This wheel of a servo's gear train turns round a fixed plastic tower, 8.8 mm across at its foot, on whose top its steel pinion runs; heights count from that top. A 14-tooth gear of module 0.4, 20 degrees, shift +0.4, drives it from 14 mm away with teeth from −6.15 to −2.65, while the pinion that it must turn offers a 5.43 mm spigot from 0.1 to 2.35. On the driver's axis other gears pass close by, one 21.96 across below −6.15, one 10.22 across above −2.55 and one 22.1 across above 3.15; it sees 0.37 N m at stall and 950 rpm, in grease, and 5,000 are made yearly.

The teeth have to lie some 3.5 mm below the spigot, with the tower in between. So the wheel becomes a bell: a toothed rim at the bottom, a skirt round the tower and a closed top pressed on the spigot.

14 mm centres at module 0.4 give 56 teeth, with a shift of −0.4 against the driver's. The rim is 2 mm wide and stands 0.8 mm clear of the gears below and above it. At stall it carries 33 N, about 125 MPa at the tooth roots, which I still give to brass. Brass also makes the hollowing easy.

The skirt is 13 mm outside and 9.4 inside, so 1.8 mm thick and at least 0.3 mm clear of the tower. The bell's ceiling stays 0.2 mm above the spigot's end, so only the steel touches the tower. Hub, rim and bore are turned in one chucking, to run true.

The model, in FreeCAD:

```python
"""Second wheel, upright as it runs. Its z = 0 is the rim's underside, 5.35 below the tower's top; DECK, TOWER_TOP and the names in _Z count from the servo's underside."""

import math
import FreeCAD as App
import Part
from FreeCAD import Vector

LEAD_IN = 0.3
DECK = 32.4  # top of the gear deck
TOWER_TOP = 40.5


class Teeth:
    def __init__(self, module, count, shift, thinned, pressure_angle=20):
        self.module = module
        self.count = count
        self.shift = shift
        self.thinned = thinned
        self.pressure_angle = pressure_angle


SLOW = 0.025
WHEEL_2 = Teeth(0.4, 56, -0.4, SLOW)
EDGE = 0.15
END_PLAY = 0.1
FACE_GAP = 0.8  # between gears that overlap and turn at different speeds; 0.4 is left when both float toward each other
BUSH_L = 2.5
WHEEL_1_W = 1.5
WHEEL_2_W = 2
SPIGOT_2_D = 5.4
SPIGOT_2_L = 2.25
BELL_D, BELL_BORE = 13, 9.4  # the hub of gear 2 reaches down round the tower
DECK_BUSH_Z = DECK + 0.35 - BUSH_L
GEAR_1_Z = DECK_BUSH_Z + BUSH_L + END_PLAY
WHEEL_2_Z = GEAR_1_Z + WHEEL_1_W + FACE_GAP
PINION_2_Z = TOWER_TOP + END_PLAY
BELL_H = PINION_2_Z + SPIGOT_2_L - WHEEL_2_Z
BELL_DEPTH = BELL_H - SPIGOT_2_L + 0.2


def polar(radius, degrees):
    return Vector(radius * math.cos(math.radians(degrees)), radius * math.sin(math.radians(degrees)), 0)


def turned(outline):
    """A round piece, revolved from its half section (r, z)."""
    points = [Vector(r, 0, z) for r, z in outline]
    section = Part.Face(Part.makePolygon(points + points[:1]))
    return section.revolve(Vector(0, 0, 0), Vector(0, 0, 1), 360)


def tip_d(teeth):
    return teeth.module * (teeth.count + 2 + 2 * teeth.shift)


def root_d(teeth):
    return teeth.module * (teeth.count - 2.5 + 2 * teeth.shift)


def base_d(teeth):
    return teeth.module * teeth.count * math.cos(math.radians(teeth.pressure_angle))


def half_tooth(teeth, radius):
    """Half the angle of an involute tooth at that radius, in degrees."""
    def involute(r):
        pressure = math.acos(min(base_d(teeth) / 2 / r, 1))
        return math.tan(pressure) - pressure

    pitch_r = teeth.module * teeth.count / 2
    thick = teeth.module * (math.pi / 2 + 2 * teeth.shift * math.tan(math.radians(teeth.pressure_angle))) - teeth.thinned
    return math.degrees(thick / 2 / pitch_r + involute(pitch_r) - involute(radius))


def tooth_gaps(teeth, width):
    """All the gaps of a gear, as solids from z = 0 up; one tooth points along +x."""
    # the root circle lies outside the base circle, so the flanks are involute all the way down
    root, out = root_d(teeth) / 2, tip_d(teeth) / 2 + 0.15 * teeth.module
    radii = [root + (out - root) * k for k in (0, 0.12, 0.35, 0.65, 1)]
    half_gap = [180 / teeth.count - half_tooth(teeth, r) for r in radii]
    flanks = []
    for side in (1, -1):
        flank = Part.BSplineCurve()
        flank.interpolate([polar(r, side * a) for r, a in zip(radii, half_gap)])
        flanks.append(flank.toShape())
    root_arc = Part.Arc(polar(root, -half_gap[0]), Vector(root, 0, 0), polar(root, half_gap[0])).toShape()
    out_arc = Part.Arc(polar(out, half_gap[-1]), Vector(out, 0, 0), polar(out, -half_gap[-1])).toShape()
    gap = Part.Face(Part.Wire([flanks[0], out_arc, flanks[1], root_arc])).extrude(Vector(0, 0, width))
    return [gap.rotated(Vector(0, 0, 0), Vector(0, 0, 1), (k + 0.5) * 360 / teeth.count) for k in range(teeth.count)]


tip, hub, bell, bore = tip_d(WHEEL_2) / 2, BELL_D / 2, BELL_BORE / 2, SPIGOT_2_D / 2
gear = turned([(bell, LEAD_IN), (bell + LEAD_IN, 0), (tip - EDGE, 0), (tip, EDGE), (tip, WHEEL_2_W - EDGE), (tip - EDGE, WHEEL_2_W), (hub, WHEEL_2_W),
               (hub, BELL_H - LEAD_IN), (hub - LEAD_IN, BELL_H), (bore + EDGE, BELL_H), (bore, BELL_H - EDGE), (bore, BELL_DEPTH), (bell, BELL_DEPTH)])
# the seam of the revolution goes into a gap, where it splits no tooth
gear = gear.rotated(Vector(0, 0, 0), Vector(0, 0, 1), 180 / WHEEL_2.count)
gear = gear.cut(tooth_gaps(WHEEL_2, WHEEL_2_W))

result = gear
Part.show(result)
```
